We need the front half of a mains meter's case. Millimetres: x across, y up from centre, z from the meter's back.

- Cabinet window 46 high; door at z 80.
- Base: 125 x 88, joint z 40, lip to z 41.5; screws 2.9 at (0, ±31.2), 2.2 at (±57.4, ±38).
- Terminal screws: x ±15.6, ±46.9, y ±35; 9.5 domed heads to z 41.7 (41.0 where 6.5 across), to be kept captive; PH2 driver. Bar fronts z 26.
- Signal terminals: x 26.1, 36.4, tops z 33; 4 mm screw heads at y 38. Spare ports likewise, 10.5 beside each pole.
- Main board: back z 61.6, 3 mm holes (−51, 13.8), (51, −13.8). Glass 60 x 21 at (−24.5, −0.7); five lamps from (18.6, 15.7), pitch 5.08; trimmers x 9.5, y −12, −5, 2.
- Window 120.4 x 39.7; legs 5 wide at x 0, ±52, barbs z 63.8.
- Two covers: 1.9 pins, y ±25.7, z 46.2, 122.4 over ends; catch strips from y ±41.5 outwards; 1.2 seal wire.

The cabinet window fixes the nose: 44.8 mm high at its root, narrowing with 0.5 degree draft. The shoulders beside it drop to 48 mm, which makes room for hinged covers.

PC-ABS V0, injection moulded, gives a flame-retardant case with a skin of mostly 1.5 mm. The tool parts at the joint, and slides form the hinge and seal holes.

Driver wells are 6.5 mm across and end at z 41.4. The 9.5 mm screw heads cannot pass them, so they stay captive with a little float. Tongues reach down to within 0.2 mm of the bars and signal terminals and hold them in their seats.

Two pegs centre the main board. The front recess is 2.5 mm deep, and ledges behind its slots catch the window's barbs.

Ramps lead the covers' pins into the hinge ears. Each seal lug has a 1.8 mm hole and a 0.75 mm bead that keeps its cover shut.

The part in CadQuery (millimetres):

```python
"""Front case."""

import cadquery as cq
from math import radians, tan

MIDDLE = [(0, 0)]
WIDTH, HEIGHT, DEPTH, CORNER_R = 125, 88, 72, 1.2
WALL, SKIN, RIB, DRAFT, PLAY = 2, 1.5, 1.3, 0.5, 0.2
SEAM_Z, LEDGE_Z, SHOULDER_Z, SHOULDER_Y = 40, 44, 48, 26
LIP, LIP_Z = 1, SEAM_Z + 1.5
NOSE_H, PANEL_Z = 44.8, 69.5
RECESS_W, RECESS_H = 120.8, 40
CASE_SCREWS = [(0, 31.2), (0, -31.2)]  # at the bottom of the two wells
WELL_D = 7.5
CLEAR_D = 3.2
PARTITION_Y = 28
BARRIER_X, BARRIER_Z = 6.35, 37.5
POLE_PITCH, TERMINAL_Y, DRIVER_D = WIDTH / 4, 35, 6.5  # for a PH2 blade, ISO 8764
POLES = [(i - 1.5) * POLE_PITCH for i in range(4)]
TERMINALS = [(x, s * TERMINAL_Y) for s in (1, -1) for x in POLES]
ENTRY_H = 8
ENTRY_Z = 18.5
PORT_OFFSET = 10.5
PORT_Y = 38
PORT_D = 4.2
PORTS = [x + s * PORT_OFFSET for x in POLES for s in (-1, 1)]
BAR_W = 9
BAR_T = 3.5
BAR_BACK = ENTRY_Z + ENTRY_H / 2
BAR_FRONT = BAR_BACK + BAR_T
SCREW_STOP_Z = 41.4
PULSE_PORTS = PORTS[5:7]
BLOCK_W, BLOCK_L, BLOCK_H, BLOCK_Y, BLOCK_Z = 4, 12.5, 7, 35.3, 26
BLOCK_STOP_Z = 38
CORNERS = [(x, s * PORT_Y) for s in (1, -1) for x in (PORTS[0], PORTS[-1])]  # the corner holes lead to screws
CORNER_D = 4.5
CORNER_FLOOR = 43.3
CORNER_CLEAR_D = 2.5
GUIDE_W, GUIDE_H = 7.2, 6.8  # the wall round a small screw's well
COVER_T, PIVOT_Y, PIVOT_Z, PIVOT_D, PIVOT_L = 1.2, 25.7, 46.2, 2.2, 0.8
EAR_T, EAR_Y, EAR_Z = 1.9, 27.8, 49
DOGLEG_Y, SWING = (28.7, 30.5), 0.6
DIP_Y = 37.2
NOTCH_W = 15
LUG_W, LUG_T, LUG_Y, LUG_Z, LUG_HOLE, LUG_HOLE_Z = 5.6, 1.8, 40.3, 50, 1.8, 47.9
BEAD = 0.75
BEAD_RAMP = 1.35
NAIL_W, NAIL_H, NAIL_Z = 24, 1.2, 43.2
LEG_W = 5
LEG_X = (-52, 0, 52)
CATCH_Z = 63.8
VIEW_AT = (-24.5, -0.7)
LAMP_D = 3.6
LAMP_PITCH = 5.08
LAMPS = [(18.6 + i * LAMP_PITCH, 15.7) for i in range(5)]
BOARD_T = 1.6
HEADER_L = 11.5
SOCKET_L = 8.5
MAIN_Z = SEAM_Z + BOARD_T + SOCKET_L + HEADER_L
PEGS, PEG_HOLE = [(-51, 13.8), (51, -13.8)], 3
TRIMMERS, TRIMMER_HOLE = [(9.5, 7 * i - 12) for i in range(3)], 3
GLASS_W = 60
GLASS_H = 21


def plan(z, places, w, h=None, r=0):
    """Rectangles w x h, or circles w across, at height z."""
    sketch = cq.Sketch().push(places)
    if h is None:
        sketch = sketch.circle(w / 2)
    else:
        sketch = sketch.rect(w, h)
    if r:
        sketch = sketch.reset().vertices().fillet(r)
    return cq.Workplane("XY", origin=(0, 0, z)).placeSketch(sketch.reset())


def boss(z0, z1, places, w, h=None, r=0, taper=DRAFT):
    """Extrudes a plan from z0 to z1, narrowing by its draft on the way."""
    solid = plan(z0, places, w, h, r).extrude(abs(z1 - z0), taper=taper)
    return solid if z1 > z0 else solid.mirror("XY", (0, 0, z0))


def across(points, length):
    """Extrudes a (y, z) profile along x, centred on the middle."""
    return cq.Workplane("YZ").polyline(points).close().extrude(length / 2, both=True)


def rows(xs, y):
    """Places in an upper and a lower row."""
    return [(x, s * y) for s in (1, -1) for x in xs]


def beside(offset, y):
    """Places at both sides of each terminal."""
    return rows([x + s * offset for x in POLES for s in (1, -1)], y)


def shoulder_plan(z, inset, start, swing=0):
    """The outline of the upper cover, set in by inset and beginning at y = start; swing is room at the doglegs and behind the pivots."""
    wide, narrow, top = WIDTH / 2 - inset, WIDTH / 2 - EAR_T - PLAY - inset - swing, HEIGHT / 2 - inset
    low, high = (y + inset / 2 + swing for y in DOGLEG_Y)
    half = [(narrow, start), (narrow, low), (wide, high), (wide, top)]
    outline = [*half, *[(-x, y) for x, y in reversed(half)], half[0]]
    sketch = cq.Sketch().polygon(outline).vertices(">Y").fillet(max(CORNER_R - inset, 0.4)).reset()
    return cq.Workplane("XY", origin=(0, 0, z)).placeSketch(sketch)


def seal_dip(floor, width):
    """The dip round the upper seal lug: a 45 degree ramp down to a floor."""
    foot = DIP_Y + (floor - LEDGE_Z) * tan(radians(45 / 2))
    return across([(foot, floor), (HEIGHT, floor), (HEIGHT, floor + 6), (foot - 6, floor + 6)], width)


def front_room():
    """The inside of the front case, before its ribs."""
    side = (
        shoulder_plan(SEAM_Z, COVER_T + SKIN, SHOULDER_Y + SKIN, SWING)
        .extrude(SHOULDER_Z - SKIN - SEAM_Z, taper=DRAFT)
        .cut(seal_dip(LEDGE_Z - SKIN, NOTCH_W + 2 * SKIN))
    )
    nose = boss(SEAM_Z, PANEL_Z - SKIN, MIDDLE, WIDTH - 2 * (WALL + PLAY), NOSE_H - 2 * SKIN, 0.8)
    return (
        side.union(side.mirror("XZ"))
        .union(boss(SEAM_Z, LIP_Z + PLAY, MIDDLE, WIDTH - 2 * LIP + PLAY, HEIGHT - 2 * LIP + PLAY, 0.4))
        .union(boss(SEAM_Z, LEDGE_Z - SKIN, MIDDLE, WIDTH - 2 * WALL - PLAY, HEIGHT - 2 * WALL - PLAY))
        .union(nose.faces(">Z").edges().fillet(0.4))
    )


def pulse_wells():
    """The driver holes of the pulse terminals, which narrow to less than the screws' heads."""
    return boss(SHOULDER_Z, BLOCK_STOP_Z, [(x, PORT_Y) for x in PULSE_PORTS], PORT_D, taper=3)


shoulder = (
    shoulder_plan(LEDGE_Z, COVER_T + PLAY, SHOULDER_Y, SWING)
    .extrude(SHOULDER_Z - LEDGE_Z, taper=DRAFT)
    .cut(seal_dip(LEDGE_Z, NOTCH_W))
)

# Seal lug, with the bead that keeps the cover shut
y, low, high = LUG_Y + LUG_T / 2, PIVOT_Z - 2 * BEAD_RAMP, PIVOT_Z + 2 * BEAD_RAMP
lug = (
    boss(LEDGE_Z, LUG_Z, [(0, LUG_Y)], LUG_W, LUG_T)
    .faces(">Z").edges().fillet(0.7)
    .union(across([(y - BEAD, low), (y + BEAD, PIVOT_Z), (y - BEAD, high)], LUG_W / 2))
    .cut(cq.Workplane("XZ", origin=(0, LUG_Y, LUG_HOLE_Z)).circle(LUG_HOLE / 2).extrude(LUG_T, both=True))
)

# Hinge ears
ear = (
    boss(LEDGE_Z, EAR_Z, [((WIDTH - EAR_T - 0.1) / 2, EAR_Y - 3)], EAR_T - 0.1, 6)
    .faces(">Z").edges(">Y").fillet(1.5)
    .cut(cq.Workplane("YZ", origin=(0, PIVOT_Y, PIVOT_Z)).circle(PIVOT_D / 2).extrude(WIDTH))
)
# Ramps that lead the cover's pivots to their holes
x = WIDTH / 2 - EAR_T
ear = ear.cut(
    cq.Workplane("XZ", origin=(0, PIVOT_Y, 0))
    .polyline([(x - PLAY, PIVOT_Z + PIVOT_D / 2 + 0.1), (x + PIVOT_L + 0.1, EAR_Z), (x - PLAY, EAR_Z)])
    .close()
    .extrude(PIVOT_D / 2, both=True)
)
shoulder = shoulder.union(lug).union(ear).union(ear.mirror("YZ"))

room = front_room()
case = (
    boss(SEAM_Z, DEPTH, MIDDLE, WIDTH, NOSE_H, CORNER_R)
    .faces(">Z").edges().fillet(0.7)
    .union(boss(SEAM_Z, LEDGE_Z, MIDDLE, WIDTH, HEIGHT, CORNER_R))
    .union(shoulder)
    .union(shoulder.rotate((0, 0, 0), (0, 0, 1), 180))
    .cut(room)
    .cut(boss(LEDGE_Z, NAIL_Z, rows([0], HEIGHT / 2), NAIL_W, 2 * NAIL_H))  # lets a nail under the cover
)

# Barriers that lap the base's dividers, and tongues that hold conductors and pulse terminals down
under = SHOULDER_Z - SKIN
case = (
    case.union(boss(under, LIP_Z + PLAY, beside(BARRIER_X, BLOCK_Y - 0.7), RIB, 15.2))
    .union(boss(under, BARRIER_Z, beside(BARRIER_X, BLOCK_Y), RIB, BLOCK_L + 2 * PLAY))
    .union(boss(under, BAR_FRONT + PLAY, rows(POLES, PARTITION_Y), BAR_W, SKIN))
    .union(boss(under, BLOCK_Z + BLOCK_H + PLAY, [(x, PARTITION_Y + 3) for x in PULSE_PORTS], RIB, 4))
)

# Wells whose ends keep the terminal screws and the pulse screws in their threads
pulse = [(x, PORT_Y) for x in PULSE_PORTS]
case = (
    case.union(boss(under, SCREW_STOP_Z, TERMINALS, DRIVER_D + 2 * RIB))
    .union(boss(under, LEDGE_Z - SKIN, TERMINALS, 2 * BARRIER_X, RIB))
    .union(boss(under, LIP_Z + PLAY, pulse, GUIDE_W, GUIDE_H))
    .union(boss(LIP_Z + PLAY, BLOCK_STOP_Z, [(x + s, y) for (x, y), s in zip(pulse, (1, -1))], BLOCK_W, GUIDE_H - 1))
)

# Wells of the case screws, and screwdriver holes
case = (
    case.union(boss(under, LIP_Z, CORNERS, GUIDE_W, GUIDE_H))
    .union(boss(under, SEAM_Z, CASE_SCREWS, WELL_D + 2 * RIB).intersect(room))
    .cut(boss(SHOULDER_Z, SEAM_Z + SKIN, CASE_SCREWS, WELL_D))
    .cut(boss(SHOULDER_Z, SEAM_Z, CASE_SCREWS, CLEAR_D, taper=0))
    .cut(boss(SHOULDER_Z, CORNER_FLOOR, CORNERS, CORNER_D))
    .cut(boss(SHOULDER_Z, LIP_Z, CORNERS, CORNER_CLEAR_D, taper=0))
    .cut(boss(SHOULDER_Z, SCREW_STOP_Z, TERMINALS, DRIVER_D))
    .cut(pulse_wells())
    .cut(boss(SHOULDER_Z, LEDGE_Z - SKIN, [p for p in rows(PORTS, PORT_Y) if p not in pulse + CORNERS], PORT_D))
)

# Pegs that centre the main board and keep it in its sockets
case = (
    case.union(boss(PANEL_Z - SKIN, MAIN_Z + BOARD_T + PLAY, PEGS, 2 * PEG_HOLE, RIB))
    .union(boss(PANEL_Z - SKIN, MAIN_Z - 1, PEGS, PEG_HOLE - 0.1))
    .union(boss(MAIN_Z - 1, MAIN_Z - 4, PEGS, PEG_HOLE - 0.3, taper=15))
)

# Panel recess with its openings, and ledges for the window's legs
case = (
    case.cut(boss(DEPTH, PANEL_Z, MIDDLE, RECESS_W, RECESS_H, 0.4))
    .cut(boss(PANEL_Z, PANEL_Z - SKIN, [VIEW_AT], GLASS_W + 1, GLASS_H + 1.5))
    .cut(boss(PANEL_Z, PANEL_Z - SKIN, LAMPS, LAMP_D))
    .cut(boss(PANEL_Z, PANEL_Z - SKIN, TRIMMERS, TRIMMER_HOLE))
    .union(boss(PANEL_Z, CATCH_Z + PLAY, rows(LEG_X, RECESS_H / 2 + 0.5), LEG_W + 2, 1))
    .cut(boss(PANEL_Z, PANEL_Z - SKIN, rows(LEG_X, RECESS_H / 2 - 1), LEG_W + 3 * PLAY, 2, taper=0))
)

result = case
```
